A foosball goalkeeper hangs from this rod, which the player slides and turns by hand; there are two to a table, 300 a year. Measured from the figure at mid-stroke, the side walls' inner faces are at ±340 mm and their outer faces at ±370. The rod runs in plastic bushes of 16.4 mm bore, centred at ±371. It travels 105 mm each way, stopped by 22 mm rubber bumpers that meet the inner faces, each backed by a 14 mm collar fixed to the rod. The handle takes in 80 mm of the rod, and its mouth stays 50 mm outside the wall when pushed fully in. The far end stays 40 mm outside its wall when pulled fully out. A player may lean on the grip, 74 mm beyond the handle's mouth, with 200 N. Hands are damp, and the rod must feel light.

Lightness calls for a tube, and the bushes call for 16 mm outside. The worst lean comes with the rod pulled fully out: the grip is then 333 mm from the bush, which makes 67 N·m.

The weakest place is the screw hole of the collar just inside the wall, when it is turned upright. There the moment is 61 N·m and a 2.5 mm wall leaves about 200 mm³, so the stress is 305 MPa. Mild steel would bend for good. I use 42CrMo4 precision tube, sold at 30 HRC, and have it polished and hard-chromed against wear and damp hands.

The travel sets the rest. The rod is 1,120 mm long, from -605 at the handle to +515. Holes of 4.1 mm for M4 screws cross it at the figure and at ±206 for the collars, which puts the bumpers 105 mm from the walls at mid-stroke. A 5 mm hole at -585 takes the handle's spring pin, which can be punched out. The ends have 1 mm chamfers, so that bumpers and bushes slip on uncut.

The model, in CadQuery:

```python
"""Keeper rod."""

import cadquery as cq

WIDTH = 740
WALL = 30
INSIDE = WIDTH - 2 * WALL
ROD_D = 16
ROD_WALL, ROD_CHAMFER = 2.5, 1  # precision tube, sold quenched and tempered to 30 HRC
ROD_IN_HANDLE = 80
PIN_D = 5
HANDLE_PIN_AT = 60
BUMPER_L = 22
COLLAR_L = 14
CROSS_HOLE = 4.1
HANDLE_GAP, CAP_GAP = 50, 40  # left outside the wall at the ends of a stroke
KEEPER_STROKE = 210
ROWS = {"Keeper": (0, 1, 0), "Defence": (1, 2, 240), "Midfield": (3, 5, 120), "Attack": (5, 3, 185)}  # rod, figures, pitch
SHOULDERS = 36


def figure_stations(row):
    _, count, pitch = ROWS[row]
    return [(i - (count - 1) / 2) * pitch for i in range(count)]


def stroke(row):
    return KEEPER_STROKE if row == "Keeper" else INSIDE - 2 * (figure_stations(row)[-1] + SHOULDERS / 2 + BUMPER_L)


def bumper_stations(row):
    return [s * (INSIDE - stroke(row) - BUMPER_L) / 2 for s in (-1, 1)]


def collar_stations(row):
    return [s * (bumper_stations(row)[1] - (BUMPER_L + COLLAR_L) / 2) for s in (-1, 1)] if row == "Keeper" else []


def handle_station(row):
    return -(WIDTH + stroke(row)) / 2 - HANDLE_GAP


def screw_stations(row):
    return figure_stations(row) + collar_stations(row)


def rod_ends(row):
    return handle_station(row) - ROD_IN_HANDLE, (WIDTH + stroke(row)) / 2 + CAP_GAP


row = "Keeper"

start, end = rod_ends(row)
tube = (
    cq.Workplane("XZ", origin=(0, start, 0))
    .circle(ROD_D / 2)
    .circle(ROD_D / 2 - ROD_WALL)
    .extrude(start - end)
    .edges("%CIRCLE")
    .edges(cq.selectors.RadiusNthSelector(-1))
    .chamfer(ROD_CHAMFER)
)
screw_holes = (
    cq.Workplane("YZ")
    .pushPoints([(y, 0) for y in screw_stations(row)])
    .circle(CROSS_HOLE / 2)
    .extrude(ROD_D, both=True)
)
pin_hole = (
    cq.Workplane("XY")
    .center(0, handle_station(row) - HANDLE_PIN_AT)
    .circle(PIN_D / 2)
    .extrude(ROD_D, both=True)
)

result = tube.cut(screw_holes).cut(pin_hole)
```
